A gripper jaw slides 3 mm inwards in a channel 10.2 mm wide, on two 2 mm hardened pins whose sideways play is set later. Datum: the gripper's centre at the channel floor, jaw open. The pins lie at y = ±5.3, z = 1.7 and end at x = 15. A lever's round tip, 1.94 mm across, drives the jaw at x = 7.35, z = 0.6 to 1. The 4.44 mm drive rod at x = 0 stands up to z = 2.1 and drops 4 mm as the jaw closes. A cover lies above z = 3.6, out to x = 3.3. Fingers need a tongue 4 × 10 mm, its inner face at x = 6.5, with an M3 screw at z = 7.7. Two inductive sensors of 4 mm look up from z = −0.2 at x = 14.5, y = ±2.2; one must switch near each end of travel. One jaw may carry 188 N, 25 mm above the cover's underside. Yearly: 6,000.

The guide faces decide wear and play, so the jaw is 16MnCr5, milled soft, case-hardened below the finger thread and ground. At the tongue's root the load gives 188 × 25 / 26.7 = 176 MPa; the slide is thinner over the lever's slot, and is to be tested there.

A slide 14.8 mm long and 3 mm high keeps nearly 12 mm on the pins when open. Its flanks have 60° vee grooves with a round root for grease. A vee touches its pin at the same angle however the play is set; a plain arc would not. They start with 0.035 mm of play at each pin.

The lever's tip works in a 2 mm cross slot, 2.1 mm deep. As the jaw's inner end reaches the rod, the rod still stands about 0.6 mm above the jaw's underside, so a relief 1.1 mm high clears it.

Under the tail are two steps 1.3 mm deep, one over each sensor. Each edge crosses its sensor 0.8 mm from one end of the stroke.

The part in FreeCAD (millimetres):

```python
"""Jaw. Its inner end lies at x = 0 and its underside at z = 0: add 3.2 to x and 0.2 to z for the brief's places."""

from math import radians, sin, tan

import FreeCAD as App
import Part
from FreeCAD import Vector

BREAK = 0.2  # broken edges, and the cross slot's mouth
M3 = (3, 0.5)
HEAD_L = 25
GUIDE_Y, GUIDE_Z = 5.3, 11.1  # a pin's middle; the height counts from 9.4 under the channel floor
GUIDE_D = 2
PIVOT_X = 5.85
JAW_STROKE = 3
TIP_SLOT_W = 2
JAW_L, JAW_W, SLIDE_H, JAW_H = 14.8, 10, 3, 11.4
JAW_X, JAW_Z = 3.2, 9.6  # the jaw's origin when open; its height counts as GUIDE_Z does
POST_X, POST_T = 3.3, 4
ROOT_R, ROOT_LAND, ROOT_STEP = 0.5, 0.9, 0.1  # the slide's top is ground up to this land
FINGER_Z = 7.5  # M3 x 0.5 for the finger
GROOVE_ANGLE = 60  # a vee, ground after hardening: each flank bears on the pin, at the same angle however the play is set
GROOVE_PLAY = 0.035  # sideways at each pin, until the play is set
GROOVE_ROOT_D, GROOVE_ROOT_Y = 1.5, 4.7  # round root: holds grease, and lets the wheel run out
GROOVE_APEX_Y = GUIDE_Y - GUIDE_D / 2 / sin(radians(GROOVE_ANGLE / 2)) - GROOVE_PLAY
GROOVE_Z = GUIDE_Z - JAW_Z
JAW_SLOT_X = PIVOT_X + JAW_STROKE / 2 - JAW_X
JAW_SLOT_H = 2.1
ROD_RELIEF_D, ROD_RELIEF_L, ROD_RELIEF_H = 6, 1, 1.1  # clears the rod's head
SENSOR_D = 4
SENSOR_X = (HEAD_L + SENSOR_D) / 2
SWITCH_AT = 0.8  # a step crosses its sensor's axis this far from the end of the stroke; the gap trims it
STEP_OPEN_X = SENSOR_X - JAW_X + SWITCH_AT
STEP_SHUT_X = SENSOR_X - JAW_X + JAW_STROKE - SWITCH_AT
STEP_W, STEP_H, STEP_R = 3.5, 1.3, 1  # each track, inside the groove's lip


def cross_edges(shape, xs, z):
    """The edges that run across the jaw at these x and this height."""
    return [e for e in shape.Edges
            if abs(e.CenterOfMass.z - z) < 1e-4 and any(abs(e.CenterOfMass.x - x) < 1e-4 for x in xs)]


inner, outer, land = POST_X, POST_X + POST_T, SLIDE_H + ROOT_STEP
side = [(0, 0), (JAW_L, 0), (JAW_L, SLIDE_H), (outer + ROOT_LAND, SLIDE_H), (outer + ROOT_LAND, land), (outer, land), (outer, JAW_H),
        (inner, JAW_H), (inner, land), (inner - ROOT_LAND, land), (inner - ROOT_LAND, SLIDE_H), (0, SLIDE_H), (0, 0)]
profile = Part.makePolygon([Vector(x, -JAW_W / 2, z) for x, z in side])
jaw = Part.Face(profile).extrude(Vector(0, JAW_W, 0))
jaw = jaw.makeFillet(ROOT_R, cross_edges(jaw, (inner, outer), land))
jaw = jaw.makeChamfer(BREAK, cross_edges(jaw, (inner, outer), JAW_H))
jaw = jaw.makeChamfer(BREAK, [e for e in jaw.Edges if e.CenterOfMass.x > JAW_L - 1e-4])

# Vee grooves that run on the pins
flank = [(y, (y - GROOVE_APEX_Y) * tan(radians(GROOVE_ANGLE / 2))) for y in (GROOVE_ROOT_Y - GROOVE_ROOT_D / 4, GUIDE_Y)]
vee = [(y, -z) for y, z in flank] + flank[::-1]
for sign in (1, -1):
    points = [Vector(0, sign * y, GROOVE_Z + z) for y, z in vee]
    groove = Part.Face(Part.makePolygon(points + points[:1])).extrude(Vector(JAW_L, 0, 0))
    root = Part.makeCylinder(GROOVE_ROOT_D / 2, JAW_L, Vector(0, sign * GROOVE_ROOT_Y, GROOVE_Z), Vector(1, 0, 0))
    jaw = jaw.cut(groove).cut(root)

# Steps under the tail, for the sensors
for x, y in ((STEP_SHUT_X, -STEP_W), (STEP_OPEN_X, 0)):
    step = Part.makeBox(JAW_L, STEP_W - y, 2 * STEP_H, Vector(x, y, -STEP_H))
    step = step.makeFillet(STEP_R, [e for e in step.Edges if e.BoundBox.XLength > JAW_L / 2])
    jaw = jaw.cut(step)
jaw = jaw.removeSplitter()

# Cross slot for the lever's tip
slot_r = TIP_SLOT_W / 2
left, right = JAW_SLOT_X - slot_r, JAW_SLOT_X + slot_r
start = Vector(left, -JAW_W, JAW_SLOT_H - slot_r)
end = Vector(right, -JAW_W, JAW_SLOT_H - slot_r)
slot = Part.Wire([
    Part.Arc(start, Vector(JAW_SLOT_X, -JAW_W, JAW_SLOT_H), end).toShape(),
    Part.LineSegment(end, Vector(right, -JAW_W, 0)).toShape(),
    Part.LineSegment(Vector(right, -JAW_W, 0), Vector(left, -JAW_W, 0)).toShape(),
    Part.LineSegment(Vector(left, -JAW_W, 0), start).toShape(),
])
jaw = jaw.cut(Part.Face(slot).extrude(Vector(0, 2 * JAW_W, 0)))
jaw = jaw.makeChamfer(BREAK, cross_edges(jaw, (left, right), 0))

# Room for the rod's head
relief_at = Vector(ROD_RELIEF_L - ROD_RELIEF_D / 2, 0, 0)
relief = Part.makeCylinder(ROD_RELIEF_D / 2, ROD_RELIEF_H, relief_at)
relief = relief.rotated(relief_at, Vector(0, 0, 1), 180)  # keeps the seam outside the jaw
jaw = jaw.cut(relief)

# Finger thread
jaw = jaw.cut(Part.makeCylinder(M3[0] / 2, POST_T, Vector(inner, 0, FINGER_Z), Vector(1, 0, 0)))

result = jaw.removeSplitter()
Part.show(result)
```
